- Keeps apart the inner rings of two sealed ball bearings, 55 × 72 × 9, on a motor shaft that turns at 2,000 rpm.
- Shaft journal: 55.01. The space between the bearings is 1.5 wide.
- Inner ring faces reach from 55.6 to 61 across. Outside them lie the bearings' seals, which stand still, 0.3 below the faces.
- A second spacer, bore 63.8 and outside 71.9, lies round this one between the outer rings. It is loose until the shaft is in its housing, whose 72.02 bore has a 1 mm chamfer.
- Preload through the bearings: 270 N.
- 1,000 a year.

This ring has two jobs: to set the width between the inner rings, and to carry the loose outer spacer while the shaft is pushed home.

For the first, it is parted from C45 tube and ground together with the outer spacer, so that both pairs of rings stand equally far apart and the bearings share the load. The bore of 55.1 slides over the journal.

For the second, I make it 63.2 across, wider than the ring faces need. The outer spacer can then drop only 0.3 mm, plus the play on the shaft, and the housing's 1 mm chamfer catches it. Once the outer spacer is in its bore, at least 0.19 mm of that gap keeps the turning ring off the still one. The overhang passes the seals without touching, because they lie 0.3 mm below the faces.

The part in FreeCAD (millimetres):

```python
"""Front inner spacer."""

import FreeCAD as App
import Part
from FreeCAD import Vector

EASY = 0.1
FRONT_BEARING = (55, 72, 9)
PAIR_GAP, SPACER_PLAY = 1.5, 0.6  # spacers between the bearings of a pair, ground to make up the pair's width; one keeps the other near the axis

# The inner and the outer spacer of a bearing pair part over the bearings' sunk seals.
bore, outside, _ = FRONT_BEARING
middle = (bore + outside) / 2
small, large = bore + EASY, middle - SPACER_PLAY / 2

piece = Part.makeCylinder(large / 2, PAIR_GAP)
piece = piece.cut(Part.makeCylinder(small / 2, PAIR_GAP + 2, Vector(0, 0, -1)))

result = piece
Part.show(result)
```
